Floor of a small mopping robot's body, lying on a wet pad and carrying the rest. Sizes in mm from the centre line at floor level.
- Pad: top z=12.5, hole Ø87, held by six glued 20×20×1.5 hook patches.
- Shell: rim Ø210/205.6 at z=15; four Ø5.8 bosses ending at z=48.5, radius 93, from 45°, screwed from below (2.9, head Ø5.5); drain spouts, 9.8×7.4 at their ends, reaching down to (±64, −31, 43.5); top's underside z=57.8, where a hand or foot may lean.
- Sprung drive: Ø72 turret through the middle; plate z=33.5 with Ø73.8 skirt down to z=28, moving 2 down and 3 up; guide posts with Ø6.2 sockets, seated at (±47, −7, 24).
- Cell up to Ø19×69 along x at (0, −58, 27), pressed up against its clamp by 30×10×4 foam glued to the floor; the clamp's screws 14 either side.
- Port board underside z=38.2, screws at (−16, −82) and (17.5, −82); its four Ø1.3 wires held at (−48, −64), running along y, one above the other from z=24.
- Splashes stay out; 100,000 a year.

So many seats at different heights suit one moulding, and 100,000 a year pays for its tool. I use ABS with a 2.5 mm floor.

- A collar round the well rises to z = 31.5. The skirt runs inside it with 0.6 mm to spare and still overlaps by 0.5 mm when the drive is fully up. The plate lands on the collar at the bottom of its travel.
- Four towers, hollow from below, let the screws reach the shell's bosses. Two more take the spouts and drain onto the pad.
- Two props end 0.2 mm under the top, so a leaning hand or foot loads them and not the shell alone.
- A spigot of about Ø86 centres the pad. Recesses 1 mm deep sink the hook patches, so the whole face lies against the pad.
- Ribs 1.4 mm thick stiffen the floor, and eight 2.5 mm holes let stray water out.
- The cradle leaves 0.5 mm at each end of a 68 mm cell, which admits the 69 mm one.

CAD program (CadQuery, mm):

```python
"""Base. The floor of the body, with the turret's well in its middle"""

import math
import cadquery as cq

DRAFT = 1
WALL = 2.2
THIN = 1.7  # closes the hollow props at their tops
HEIGHT = 60
SHELL_R = 105
CEILING = HEIGHT - WALL
PIVOT_Y = -31
SPOUT_X = 64
SPOUT_SIZE = (10, 7.6)
SPOUT_Z = 43.5
WELL_Z = 49.5
WELL_FLOOR = 1.6
BASE_Z = 12.5
FLOOR_T = 2.5
DECK = BASE_Z + FLOOR_T
LIP_H, LIP_PLAY = 5, 0.8
COLLAR_R, COLLAR_T = 37.5, 1.6
SPIGOT_Z = 8
TOWER_R, TOWER_Z = 93, 48.5
RIB_ANGLES = (10, 45, 90, 135, 170, 225, 315)
PROP_R, PROP_ANGLES, PROP_D, PROP_GAP = 47.5, (45, 135), 7.6, 0.2  # with the guide posts and the drains, they take a hand or foot that leans on the top
WEEP_R, WEEP_D, WEEPS = 97, 2.5, 8  # a hole in each bay between the ribs
HOOK_R = 70
HOOK_SIZE = (20, 20)
HOOK_CORNER = 3
HOOK_SINK = 1
HOOKS = 6
PAD_HOLE_R = 43.5
PLATE_Z = 33.5
DROP = 2
GUIDE_X, GUIDE_Y = 47, -7  # off centre, against the motor's weight
POST_SEAT_Z = 24
BIG_SCREW, SMALL_SCREW = (2.9, 9.5, 5.5, 2.4), (2.2, 6.5, 4.2, 1.8)
BOSS_D = 6
SPIGOT_H = 0.8
CELL_D, CELL_L, CELL_Y, CELL_Z = 18.6, 68, -58, 27  # 18650, with its tabs and sleeve
CELL_ROOM, CELL_END_ROOM = 0.8, 0.5  # for the largest pack, 19 x 69; the foam holds it up against the clamp
CLAMP_SPAN = 28
BOARD_T = 1.2
SWITCH_H = 8
PORT_Y = -82
PORT_Z = WELL_Z - WELL_FLOOR - 0.5 - SWITCH_H - BOARD_T
PORT_HOLES = [(-16, PORT_Y), (17.5, PORT_Y)]
WIRE_D = 1.3
LINK_FORK = (-48, -64, 24)


def lean(height, draft=DRAFT):
    return abs(height) * math.tan(math.radians(draft))


def polar(r, angle):
    return r * math.cos(math.radians(angle)), r * math.sin(math.radians(angle))


def cone(points, r0, z0, r1, z1):
    """Radius r0 at height z0 to r1 at z1, at each of the points."""
    if z0 > z1:
        r0, z0, r1, z1 = r1, z1, r0, z0
    solid = cq.Solid.makeCone(r0, r1, z1 - z0)
    return (
        cq.Workplane("XY", origin=(0, 0, z0))
        .pushPoints(points)
        .eachpoint(lambda loc: solid.moved(loc), True)
    )


def boss(points, d, root, tip, draft=DRAFT):
    """A drafted post, or the room of a core pin, d across at its tip."""
    return cone(points, d / 2 + lean(tip - root, draft), root, d / 2, tip)


def bore(points, d, z0, z1):
    return cq.Workplane("XY", origin=(0, 0, z0)).pushPoints(points).circle(d / 2).extrude(z1 - z0)


def block(x0, x1, y0, y1, root, tip, draft=DRAFT):
    """A rib or pocket with the given sides at its root."""
    way = 1 if tip > root else -1
    plane = cq.Plane(((x0 + x1) / 2, (y0 + y1) / 2, root), (1, 0, 0), (0, 0, way))
    return cq.Workplane(plane).rect(abs(x1 - x0), abs(y1 - y0)).extrude(abs(tip - root), taper=draft)


def pilot(body, points, screw, mouth, depth=None):
    """The hole in a boss for a tapping screw, with a lead-in."""
    r, depth = 0.41 * screw[0], depth or screw[1] - 0.5
    return (
        body
        .cut(cone(points, r, mouth, r - lean(depth, 0.6), mouth - depth))
        .cut(cone(points, r + 0.3, mouth, r - 0.1, mouth - 0.4))
    )


def pillar(body, points, screw, d, under, root, top):
    """A tall screw boss on a floor, cored out from under it."""
    body = pilot(body.union(boss(points, d, root, top)), points, screw, top)
    return body.cut(boss(points, d - 2.8, under, top - screw[1] - 1))


TOWERS = [polar(TOWER_R, 45 + 90 * k) for k in range(4)]
GUIDES = [(side * GUIDE_X, GUIDE_Y) for side in (-1, 1)]
WEEP_HOLES = [polar(WEEP_R, (k + 0.5) * 360 / WEEPS) for k in range(WEEPS)]
CLAMP_BOSSES = [(0, CELL_Y + side * CLAMP_SPAN / 2) for side in (-1, 1)]
PROPS = [polar(PROP_R, angle) for angle in PROP_ANGLES]


def spouts(grow, root, tip, draft=DRAFT):
    dx, dy = (size / 2 + grow for size in SPOUT_SIZE)
    spout = block(SPOUT_X - dx, SPOUT_X + dx, PIVOT_Y - dy, PIVOT_Y + dy, root, tip, draft)
    return spout.mirror("YZ", union=True)


def wire_fork(place, root, wires):
    """A slotted rib that holds wires, which run along y, one above the other."""
    x, y, bottom = place
    top = bottom + wires * (WIRE_D + 0.1) + 1.5
    slot = block(x - WIRE_D / 2 - 0.2, x + WIRE_D / 2 + 0.2, y - 1, y + 1, top, bottom)
    return block(x - 3, x + 3, y - 0.8, y + 0.8, root, top, draft=0.5).cut(slot)


lip_r, collar_foot = SHELL_R - WALL - LIP_PLAY, COLLAR_R + lean(PLATE_Z - DROP - BASE_Z)
tower_top, drain_top = TOWER_Z + SPIGOT_H, SPOUT_Z + 1.2

rib = block(collar_foot + 1, lip_r - 1, -0.7, 0.7, DECK, DECK + LIP_H - 1)

cell = (
    cq.Workplane("YZ", origin=(-CELL_L / 2, CELL_Y, CELL_Z - CELL_ROOM / 2))
    .circle((CELL_D + CELL_ROOM) / 2)
    .extrude(CELL_L)
)

base = (
    cq.Workplane("XZ")
    .polyline([
        (collar_foot, BASE_Z), (PAD_HOLE_R - 1.9, BASE_Z), (PAD_HOLE_R - 1.8, SPIGOT_Z), (PAD_HOLE_R - 0.4, SPIGOT_Z), (PAD_HOLE_R - 0.3, BASE_Z),
        (SHELL_R - 0.6, BASE_Z), (SHELL_R, BASE_Z + 0.6), (SHELL_R, DECK), (lip_r, DECK), (lip_r - 0.1, DECK + LIP_H - 0.6),
        (lip_r - 0.6, DECK + LIP_H), (lip_r - 1.6, DECK + LIP_H), (lip_r - 1.7, DECK), (collar_foot + COLLAR_T, DECK),
        (COLLAR_R + COLLAR_T, PLATE_Z - DROP), (COLLAR_R, PLATE_Z - DROP),
    ])
    .close()
    .revolve(360, (0, 0, 0), (0, 1, 0))
)
for angle in RIB_ANGLES:
    base = base.union(rib.rotate((0, 0, 0), (0, 0, 1), angle))
for x in (-24, 24):
    base = base.union(block(x - 0.8, x + 0.8, CELL_Y - 12, CELL_Y + 12, DECK, CELL_Z - 2).cut(cell))
for side in (-1, 1):
    base = base.union(
        block(side * (CELL_L / 2 + CELL_END_ROOM), side * (CELL_L / 2 + CELL_END_ROOM + 1.6), CELL_Y - 7, CELL_Y + 7, DECK, CELL_Z - 3)
    )
base = base.union(wire_fork(LINK_FORK, DECK, 4))

# Towers: the shell's bosses stand in their tops, and the screws go up inside them
base = (
    base
    .union(boss(TOWERS, BIG_SCREW[2] + 4.2, DECK, tower_top))
    .cut(boss(TOWERS, BIG_SCREW[2] + 0.9, BASE_Z, TOWER_Z - WALL))
    .cut(bore(TOWERS, BIG_SCREW[0] + 0.3, TOWER_Z - WALL, TOWER_Z))
    .cut(cone(TOWERS, BIG_SCREW[0] + 0.2, TOWER_Z, BIG_SCREW[0] + 0.5, tower_top))
)

# Drains: the shell's spouts stand in their tops, and they are open to the pad
base = (
    base
    .union(spouts(2.3, DECK, drain_top))
    .cut(spouts(0.5, BASE_Z, SPOUT_Z - WALL))
    .cut(spouts(-1.2, SPOUT_Z - WALL, SPOUT_Z, draft=0))
    .cut(spouts(0.5, drain_top, SPOUT_Z, draft=20))
)

base = (
    base
    .cut(bore(WEEP_HOLES, WEEP_D, BASE_Z, DECK))
    .union(boss(PROPS, PROP_D, DECK, CEILING - PROP_GAP))
    .cut(boss(PROPS, PROP_D - 2.8, BASE_Z, CEILING - PROP_GAP - THIN))
)
base = pilot(base.union(boss(GUIDES, BOSS_D, DECK, POST_SEAT_Z)), GUIDES, BIG_SCREW, POST_SEAT_Z)
base = pillar(base, PORT_HOLES, SMALL_SCREW, BOSS_D - 0.4, BASE_Z, DECK, PORT_Z)
base = pilot(base.union(boss(CLAMP_BOSSES, BOSS_D, DECK, CELL_Z)), CLAMP_BOSSES, BIG_SCREW, CELL_Z, CELL_Z - DECK)

hook_pocket = (
    cq.Workplane("XY", origin=(HOOK_R, 0, BASE_Z))
    .rect(HOOK_SIZE[0] + 1, HOOK_SIZE[1] + 1)
    .extrude(HOOK_SINK)
    .edges("|Z")
    .fillet(HOOK_CORNER)
)
for k in range(HOOKS):
    base = base.cut(hook_pocket.rotate((0, 0, 0), (0, 0, 1), k * 360 / HOOKS))

result = base
```
